The display of a handheld meter lies behind an opening in the front panel. This part closes the opening and keeps fingers and dirt off the glass.

- Opening: 35 x 28 mm.
- Round it, and centred on it, is a recess 39.3 x 44.3 mm, 1.1 mm deep, with corners of 3.15 mm radius. The 44.3 mm side runs along the opening's 28 mm side.
- Under the middle of one 39.3 mm edge the recess has a pocket 7.3 x 3.3 mm, 0.55 mm deeper, free for any moulding remnant.
- The panel is PC-ABS. The part may stand up to 1 mm above it.
- It must be clear and free of marks over the opening, and survive knocks in a tool pouch.
- No sharp edge towards the hand.
- 50,000 a year.

Knocks and clarity together point to polycarbonate, injection moulded in a polished tool. Acrylic resists scratches better but cracks more easily.

The part is a plain plate of even thickness, 1.5 mm, so nothing distorts the digits. It measures 39 x 44 mm with 3 mm corners, which leaves 0.15 mm all round in the recess. It bonds on a land 2 mm wide at the sides and 8 mm at the ends, outside the view.

In the 1.1 mm recess it stands 0.4 mm proud, so its front edge is rounded to 0.3 mm. The gate laps under one end, away from the opening, and its stub disappears into the pocket. The visible edge then needs no trimming.

CAD program (CadQuery, mm):

```python
"""Window."""

import cadquery as cq

WINDOW = (39, 44)
WINDOW_T = 1.5

result = (
    cq.Workplane("XY")
    .box(*WINDOW, WINDOW_T, centered=(True, True, False))
    .edges("|Z")
    .fillet(3)
    .faces(">Z")
    .edges()
    .fillet(0.3)
)
```
